Between the punch holder and the soft steel upper shoe of a stamping tool, this plate takes 50 blows a minute: 13 kN from a 10 mm head and, beside it, 4.8 kN from a 7 mm head and 23 kN from a 190 mm² punch. From the left inner corner of the holder's 156 x 163 mm outline, M8 screws pass at x 13 and 143, y 12.5, 81 and 149, and 8 mm dowels and setting pins at x 35.5 and 120.5, y 44.5 and 115. Shoulder screws of 10 x 50 mm, with heads 16 mm across and 7 mm high, at x 28 and 128, y 61 and 99, hang a stripper 18 mm below the 25 mm holder; their heads must be free to rise 7.5 mm, of which the shoe above gives 3 mm, and 12 plates are needed a year.

Under the larger head the pressure is 13,000/78.5 = 165 MPa, repeated every stroke, and a soft shoe would slowly be dented until the punch stood loose. A hardened D2 plate takes the blows. It is milled, hardened, ground and wire-cut, and has no openings behind the punches.

At 20 mm thick it also spreads the load. At 45 degrees a 10 mm head reaches a circle of 50 mm on the shoe, where even all three punches together give 40,800/1,960 = 21 MPa.

The shoulder screws fix the height of their seats: 50 - 18 - 25 = 7 mm above the underside. Over a 7 mm head that leaves 6 mm in the plate, and with the shoe's 3 mm the stripper can rise 9 mm, more than the 7.5 mm asked. The seats are 17 mm wide and the holes below them 10.5 mm, so the screws hang free. M8 screws pass through 9 mm holes, and the dowels alone locate the plate. One corner is cut off by 9 mm.

CAD program (CadQuery, mm):

```python
"""Entry punch backing, its underside at z = 0.

x and y count from the centre of the tool. The left inner corner of the outline, here cut off, would be at x -64, y 48.
"""

import cadquery as cq


def pairs(offset, *ys):
    """Places on both sides of the modules' centre line."""
    return [(MODULE_X + side * offset, y) for y in ys for side in (-1, 1)]


CLEARANCE = {3: 3.4, 4: 4.5, 5: 5.5, 8: 9, 12: 13.5}
DOWEL_D = 8
SHOULDER_D = 10
SHOULDER_HEAD_D = 16
EDGE = 0.8
CORNER_R = 1  # takes the edge off the plates' upright corners
SPRING_GAP, HOLDER_T, PUNCH_BACKING_T = 18, 25, 20
MODULE_X, MODULE_W, MODULE_END, MODULE_CORNER, UNIT_Y = 14, 156, 211, 9, 11
HANGER_L = 50
HANGER_SEAT = HANGER_L - SPRING_GAP - HOLDER_T
STRIPPER_GAP = 74
LEFT, RIGHT = MODULE_X - MODULE_W / 2, MODULE_X + MODULE_W / 2

inner = UNIT_Y + STRIPPER_GAP / 2
upper = [(LEFT, inner + MODULE_CORNER), (LEFT + MODULE_CORNER, inner), (RIGHT, inner), (RIGHT, MODULE_END), (LEFT, MODULE_END)]
screws = pairs(65, 197, 129, 60.5)
dowels = pairs(42.5, 163, 92.5)
hangers = pairs(50, 147, 109)

top = PUNCH_BACKING_T

# A plate with the edges of both faces chamfered.
plate = (
    cq.Workplane("XY")
    .polyline(upper).close()
    .extrude(top)
    .edges("|Z").fillet(CORNER_R)
    .faces("|Z").edges().chamfer(EDGE)
)

result = (
    plate.faces(">Z").workplane(origin=(0, 0, top))
    .pushPoints(screws).hole(CLEARANCE[8])
    .pushPoints(dowels).hole(DOWEL_D)
    .pushPoints(hangers).cboreHole(SHOULDER_D + 0.5, SHOULDER_HEAD_D + 1, top - HANGER_SEAT)
)
```
